- The front end of a round dry housing: it closes a tube, seats a camera dome and ties the nose to the frame. Datum: the axis and the tube's end face.
- Tube: bore Ø109.9 for 7.5 mm, then a seal bore of Ø108.5 to 25 mm; M3 lock screws 5 mm in, at 90°, 210° and 330°.
- Dome: flange Ø120, wall radius 50 to 55, seated 40 mm ahead. Its clamp ring, Ø142, has twelve M2.5 screws at radius 65.5.
- Camera bracket: disc Ø95.4, put in from the front, seated 18 mm behind the datum; three M3 at radius 44, at 90°, 210° and 330°. Leads pass through the middle.
- Nose bulkheads behind: four M4 × 40 screws at radius 77, 30° above and below level on each side.
- Two blanked M16 × 1 ports, 19 mm ahead, at 49° and 131°; flat seats Ø25.
- 2 MPa outside, in fresh or sea water; 40 a year.

Dome seat, tube spigot and camera shelf must share one axis, so they are turned on one piece of 6061-T6 aluminium. The dome's groove is turned with them. Ears and ports are milled afterwards, and the whole is anodised.

The spigot has two grooves for 3 mm O-rings, squeezed by 20%. The dome seals on its face: a 2 mm cord in a groove 1.55 deep.

Water pushes the dome back with about 20 kN. The front lip that takes this is 6 mm thick and overhangs a recess of radius 62.5. As a plain strip, with a lever of 10 mm from the dome's wall, it sees 6 × (20,000 / (2π × 52.5)) × 10 / 6² = 101 MPa, well under yield. The recess saves weight and leaves 6.3 mm of thread at the ports.

The bracket enters through a bore of Ø96 and rests on a shelf 6 mm thick, open to Ø78 for the leads. Four ears of radius 9 carry the frame screws, with heads sunk 6 mm.

The model, in CadQuery:

```python
"""Collar. Carries the dome in front, and the camera on its inner shelf.
z runs aft along the axis, and y up; the tube's end face lies at z = -222."""

import math
import cadquery as cq

MID_X = 24  # the middle of the hub, which holds the tube's other end
TUBE_LENGTH = 164
SPIGOT_R, SPIGOT, SPIGOT_BORE = 54.2, 24, 48
PILOT_R, PILOT = 54.85, 7.5  # a tube's mouth is this much wider, so that the O-rings pass its screw holes untouched
GROOVE_R = 51.85
GROOVE = 4
GROOVES_AT = (9.5, 15.5)
LOCK_AT, LOCK_ANGLES, LOCK_DEPTH = 5, (90, 210, 330), 5.2
HUB_X = (MID_X - 82, MID_X + 82)
SPOT_FACE = {10: 19, 14: 22, 16: 25}
SPOT_DEPTH = 1.2
COLLAR_X, COLLAR_R, COLLAR_BORE, COLLAR_LIP, COLLAR_WALL = (-262, HUB_X[0] - TUBE_LENGTH), 70, 62.5, 50, 6
COLLAR_EAR_CIRCLE, COLLAR_EAR_R, COLLAR_EAR_ANGLES, COLLAR_BLEND = 77, 9, (30, 150, 210, 330), 7.5
COLLAR_PORT_X, COLLAR_PORT_ANGLES, EAR_COUNTERBORE = -241, (49, 131), (12, 6)
SHELF_BORE, SHELF, SHELF_CIRCLE, BRACKET_ANGLES = 39, 6, 44, (90, 210, 330)
SHELF_X = COLLAR_X[1] + SPIGOT
DOME_GROOVE_R = (53.5, 56.2)
DOME_GROOVE = 1.55
RING_CIRCLE = 65.5
RING_SCREWS = 12
RING_TAP_DEPTH = 8
CLEARANCE = {2: 2.4, 2.5: 2.9, 3: 3.4, 4: 4.5, 5: 5.5}


def polar(radius, angle):
    return radius * math.cos(math.radians(angle)), radius * math.sin(math.radians(angle))


def level(z):
    """A workplane across the axis, facing aft."""
    return cq.Workplane("XY", origin=(0, 0, z))


def radial(station, angle, radius):
    """A workplane on a round piece of the housing, facing outward, with x along the housing."""
    return cq.Workplane(cq.Plane((*polar(radius, angle), station), (0, 0, 1), (*polar(1, angle), 0)))


COLLAR_EARS = [polar(COLLAR_EAR_CIRCLE, a) for a in COLLAR_EAR_ANGLES]
RING_HOLES = [polar(RING_CIRCLE, k * 360 / RING_SCREWS) for k in range(RING_SCREWS)]
COLLAR_PORTS = [(COLLAR_PORT_X, a, 16, COLLAR_R) for a in COLLAR_PORT_ANGLES]


def spigot_outline(shoulder, way):
    """From the shoulder to the tip, over the pilot, the two O-ring grooves and the lead-in: (radius, z)."""
    steps = [(PILOT_R, 0), (PILOT_R, PILOT), (SPIGOT_R, PILOT + 1.5)]
    for at in GROOVES_AT:
        steps += [(SPIGOT_R, at), (GROOVE_R, at), (GROOVE_R, at + GROOVE), (SPIGOT_R, at + GROOVE)]
    steps += [(SPIGOT_R, SPIGOT - 2), (SPIGOT_R - 0.7, SPIGOT)]
    return [(r, shoulder + way * z) for r, z in steps]


def port_cutter(station, angle, thread, radius):
    """A tapped hole in a flat sealing face."""
    seat = radial(station, angle, radius - SPOT_DEPTH)
    return seat.circle(SPOT_FACE[thread] / 2).extrude(5).union(seat.circle(thread / 2).extrude(-10))


def at_ear_root(edge):
    """Whether an edge along z lies where an ear meets the round body."""
    c = edge.Center()
    return abs(math.hypot(c.x, c.y) - COLLAR_R) < 0.01 and abs(c.y) > 1


COLLAR_RECESS = (COLLAR_BORE, COLLAR_X[0] + COLLAR_WALL, COLLAR_X[1] - COLLAR_WALL)

front, rear = COLLAR_X
collar = (
    level(front)
    .circle(COLLAR_R)
    .extrude(rear - front)
    .union(level(front).pushPoints(COLLAR_EARS).circle(COLLAR_EAR_R).extrude(rear - front))
    .edges("|Z")
    .filter(at_ear_root)
    .fillet(COLLAR_BLEND)
)

spigot = (
    cq.Workplane("XZ")
    .polyline([(0, rear), *spigot_outline(rear, 1), (0, SHELF_X)])
    .close()
    .revolve(360, (0, 0, 0), (0, 1, 0))
)
collar = collar.union(spigot)

for radius, start, end in (
    COLLAR_RECESS,
    (COLLAR_LIP, front, COLLAR_RECESS[2]),
    (SPIGOT_BORE, front, SHELF_X - SHELF),
    (SHELF_BORE, front, SHELF_X),
):
    collar = collar.cut(level(start).circle(radius).extrude(end - start))

collar = collar.cut(level(front).circle(DOME_GROOVE_R[1]).circle(DOME_GROOVE_R[0]).extrude(DOME_GROOVE))

front_face = cq.Workplane(cq.Plane((0, 0, front), (1, 0, 0), (0, 0, -1)))
collar = (
    collar.copyWorkplane(front_face)
    .pushPoints(RING_HOLES)
    .hole(2.5, RING_TAP_DEPTH)
    .copyWorkplane(front_face)
    .pushPoints(COLLAR_EARS)
    .cboreHole(CLEARANCE[4], EAR_COUNTERBORE[0], EAR_COUNTERBORE[1], rear - front)
    .copyWorkplane(level(SHELF_X))
    .pushPoints([polar(SHELF_CIRCLE, a) for a in BRACKET_ANGLES])
    .hole(3, SHELF)
)

for port in COLLAR_PORTS:
    collar = collar.cut(port_cutter(*port))
for angle in LOCK_ANGLES:
    collar = collar.cut(radial(rear + LOCK_AT, angle, PILOT_R).circle(1.5).extrude(-LOCK_DEPTH))

result = collar
```
